The protective earth of a two-cabinet power supply has one main point, where the site's own earth cables arrive. Design that connection piece.

It mounts on a 4 mm galvanised steel tray, which has two 13.5 mm holes on a level line, 130 mm either side of the middle. The tray's back can be reached in the works, but not on site. Contactors to the left and right leave a space 400 mm wide.

It has to take two site cables with NEMA two-hole lugs, holes 14.3 mm at 44.45 mm, fitted from the front. The cables come through the roof or the floor. Leave places for two bonding wires with M6 screws too. A 95 mm² cable to the frames has its lug under one of the mounting bolts.

Current flows only in a fault, up to 80 kA peak. The room is dry, at 0 to 40 °C. One goes into each product, 100 a year.

Installers can't hold a nut behind the tray, so every site connection is a thread in the bar itself. I saw 80 x 10 mm copper to 300 mm, drill and tap it, and tin it. It lies flat on the galvanised tray and so earths that too. But a plain tray closes the threads from behind: a site screw that reaches more than 10 mm past its lug strikes the tray and leaves the lug loose, and lugs differ in thickness, so no one length of screw suits them all. I therefore ask the tray's designer for a hole behind each thread, 16 mm for M12 and 10 mm for M6, as the bar can shift 1.5 mm on its mounting bolts. Four M12 x 30 and two M6 x 16 screws with conical washers go with each product; they fill the threads and run on into these holes.

Each lug gets two M12 threads, one above the other at the NEMA pitch of 44.45 mm: 70 mm either side of the middle, and 22.2 mm above and below the line of the mounting holes. Two M6 threads for bonding wires sit between the lugs, 12 mm either side of the middle. The 13.5 mm mounting holes are 20 mm from the ends, and the bar stays 50 mm clear of both contactors.

Across a lug's two threads (80 - 2 x 12) x 10 = 560 mm² remain, almost six times the section of the cable to the frames.

With all holes in one level row, a bar 50 mm high would do. But site cables would have to turn sideways to reach their lugs, and there is no room for that. With a lug's threads 45 and 89.45 mm from the middle, the 29 mm washer of the M12 mounting bolt would begin 130 - 14.5 - 89.45 = 26 mm beyond the outer thread, where the lug's barrel has to lie; turned inwards, the two barrels would meet over the bonding screws.

So the lugs stand upright, on a bar 80 mm high. The barrels point down past the bar's edge; upwards there is no room, as the brace of the input pads begins 45 mm above the bar. A cable from the roof comes down in front of both and loops back up to its lug.

CAD program (FreeCAD, mm):

```python
"""Earth bar."""

import FreeCAD as App
import Part
from FreeCAD import Vector

CLEAR = {4: 4.5, 5: 5.5, 6: 6.6, 8: 9, 10: 11, 12: 13.5, 16: 17.5, 24: 26}  # ISO 273 medium holes
BAR_T = 10
BAR_END = 20
NEMA = 44.45
EARTH_L = 300


def holes(points, d, z0, z1):
    return [Part.makeCylinder(d / 2, z1 - z0, Vector(x, y, z0)) for x, y in points]


def slab(w, h, z0, z1):
    return Part.makeBox(w, h, z1 - z0, Vector(-w / 2, -h / 2, z0))


bar = slab(EARTH_L, 80, 0, BAR_T)
bar = bar.cut(holes([(s * (EARTH_L / 2 - BAR_END), 0) for s in (-1, 1)], CLEAR[12], 0, BAR_T))
bar = bar.cut(holes([(s * 70, k * NEMA / 2) for s in (-1, 1) for k in (-1, 1)], 12, 0, BAR_T))  # two NEMA two-hole lugs, upright, with their barrels down
bar = bar.cut(holes([(-12, 0), (12, 0)], 6, 0, BAR_T))  # bonding wires

result = bar
Part.show(result)
```
